Two of the four control surfaces on our aircraft's wings need this lower half skin; 60 a year.

Datum: the hinge axis at the surface's mid-length; x along the hinge, y aft. The surface has a round nose of 15 mm radius about the hinge and flat flanks to a trailing edge 110 mm aft, 2.6 mm thick in all. Fixed hinge plates leave 470 mm between them, and the surface must turn freely.

An upper half meets this one on the middle plane with a 0.15 mm glue line. There are ribs at both ends only.

A lever 3 mm thick comes out through this skin at x = 71.5. Its root fills the section between the two halves and is glued to both. Its eye reaches 4.5 mm ahead of the hinge, and its rear edge crosses the skin about 36 mm aft. It is put in from inside.

At top speed the air turns the surface with 1.25 N m, all held at that lever.

The two halves make a closed tube, and that tube has to carry torsion to the lever without help from more ribs. The longer side, 305 of 467 mm, brings 0.82 N m. Over an enclosed area of about 2,100 mm² that is a shear flow of 0.19 N/mm, so a 1 mm wall sees only 0.2 MPa. I therefore form the skin from 1 mm polycarbonate, with no laminate inside.

It is 467 mm long, which leaves 1.5 mm to each hinge plate. The nose has a little draft at the seam, so the skin leaves its tool, and the edge there stands back 0.075 mm for half of the glue line.

The trailing edge misses that glue line: the skin's inner face ends 0.29 mm off the middle plane, so the halves stand 0.58 mm apart there, not 0.15 mm. Left open, the tube would be limp in torsion. I therefore close it with a bead of gap-filling structural adhesive, laid in this skin along its whole length before the upper half goes on. It fills the last 5 mm of the chord, where the gap grows forward to 1.8 mm; at 0.19 N/mm it bears 0.04 MPa. Two straight bars hold the edge at 2.6 mm while the bead sets. Ribs and lever end 11 mm ahead of the edge, clear of it, and it adds about 3 g.

The router cuts one slot, 4 mm wide, from 6 mm ahead of the hinge to 46 mm aft. All of the lever but its root, eye included, drops straight through it from inside, with 0.5 mm on each side.

The model, in build123d:

```python
"""Aileron lower skin A, modelled with its outside up: z points down in the aircraft, x to starboard and y aft."""

import math
from build123d import *

def sin(degrees):
    return math.sin(math.radians(degrees))


def cos(degrees):
    return math.cos(math.radians(degrees))


def tan(degrees):
    return math.tan(math.radians(degrees))


bond = 0.15  # glue line
seam = bond / 2  # each of two formed skins stands back so far from their seam
nose_draft = 0.025  # draft at the seam of two formed skins
surface_wall = 1
surface_edge = 1.3  # half the trailing edge; a bead of adhesive fills the gap that is left between the halves there
hinge_rib_t = 4
end_gap = 1.5
aileron_span = (1075, 2027)
aileron_chord = 110
aileron_nose = 15
horn_from_split = 162
horn_root = (22, 48)


def steps(a, b, count):
    return [a + (b - a) * k / count for k in range(count + 1)]


def inset(points, wall):
    """An open line of points, moved to its right by wall."""
    points = [Vector(*p) for p in points]
    normals = [Vector((b - a).Y, (a - b).X).normalized() for a, b in zip(points, points[1:])]
    normals = [normals[0], *normals, normals[-1]]
    return [p + (a + b) * (wall / (1 + a.dot(b))) for p, a, b in zip(points, normals, normals[1:])]


def lining(points, wall):
    """The inside of a skin whose first point lies on its seam, and whose last is trimmed square."""
    nose, *rest, tail = inset(points, wall)
    return [Vector(nose.X, 0), *rest, tail + (tail - rest[-1]) * ((points[-1][0] - tail.X) / (tail - rest[-1]).X)]


def rounded(points, radii=0):
    """A closed outline on XY whose corners have these radii."""
    points = [Vector(*p) for p in points]
    radii = radii if isinstance(radii, (list, tuple)) else [radii] * len(points)
    corners = []
    for before, p, after, r in zip(points[-1:] + points, points, points[1:] + points[:1], radii):
        a, b = (before - p).normalized(), (after - p).normalized()
        half = a.get_angle(b) / 2
        corners.append((p + a * (r / tan(half)), p + (a + b).normalized() * (r / sin(half) - r), p + b * (r / tan(half))) if r else (p,))
    edges = []
    for this, following in zip(corners, corners[1:] + corners[:1]):
        edges += [Edge.make_three_point_arc(*this)] if len(this) == 3 else []
        edges.append(Edge.make_line(this[-1], following[0]))
    return Wire(edges)


def patch(points, radii=0):
    """That outline as a face that looks up."""
    face = Face(rounded(points, radii))
    return face if face.normal_at().Z > 0 else -face


def box_corners(x0, x1, y0, y1):
    return [(x0, y0), (x1, y0), (x1, y1), (x0, y1)]


def chain(points, curves):
    """Edges through a foil's points: so many cubic curves, then straight flanks."""
    points = [Vector(*p) for p in points]
    rest = points[3 * curves:]
    return [Edge.make_bezier(*points[3 * k:3 * k + 4]) for k in range(curves)] + [Edge.make_line(a, b) for a, b in zip(rest, rest[1:])]


def prism(face, plane, start, end):
    return Solid.extrude(plane.offset(start) * face, plane.z_dir * (end - start))


def surface_foil(nose, chord):
    """Half a control surface: a round nose about the hinge and a straight flank."""
    turn = 90 + math.degrees(math.asin((nose - surface_edge) / chord))
    handle, tangent = nose * 4 / 3 * tan(turn / 4), Vector(-nose * cos(turn), nose * sin(turn))
    return [(-nose, 0), (handle * nose_draft - nose, handle), tuple(tangent - Vector(sin(turn), cos(turn)) * handle)[:2], tuple(tangent)[:2], (chord, surface_edge)], 1


def span_loft(section, start, end):
    return Solid.make_loft([Plane.YZ.offset(x) * section(x) for x in steps(start, end, max(round(abs(end - start) / 170), 3))])


def skin(foil, layer, start, end):
    """A layer of a half shell above the chord plane, from one depth under its outside to another."""
    def section(x):
        points, curves = foil(x)
        outer, inner = (lining(points, depth) for depth in layer)
        return Wire(chain(outer, curves) + [Edge.make_line(outer[-1], inner[-1])] + chain(inner, curves) + [Edge.make_line(inner[0], outer[0])])
    return span_loft(section, start, end).split(Plane.XY.offset(seam))


surface_inset = hinge_rib_t + end_gap
aileron_run = aileron_span[1] - aileron_span[0]
aileron_length = (aileron_run - hinge_rib_t) / 2 - surface_inset - end_gap
aileron_horn_x = aileron_length / 2 - horn_from_split


def cut(*shapes):
    add(shapes, mode=Mode.SUBTRACT)


def horn_slot(x):
    return prism(patch(box_corners(x - 2, x + 2, -6, horn_root[1] - 2), 1.5), Plane.XY, 0, 30)


def surface_skin(nose, chord, length, horn=None):
    """Half a surface, slotted where the horn comes through."""
    with BuildPart() as part:
        add(skin(lambda x: surface_foil(nose, chord(x)), (0, surface_wall), -length / 2, length / 2))
        if horn is not None:
            cut(horn_slot(horn))
    return part.part


horn = aileron_horn_x

result = surface_skin(aileron_nose, lambda x: aileron_chord, aileron_length, horn)
```
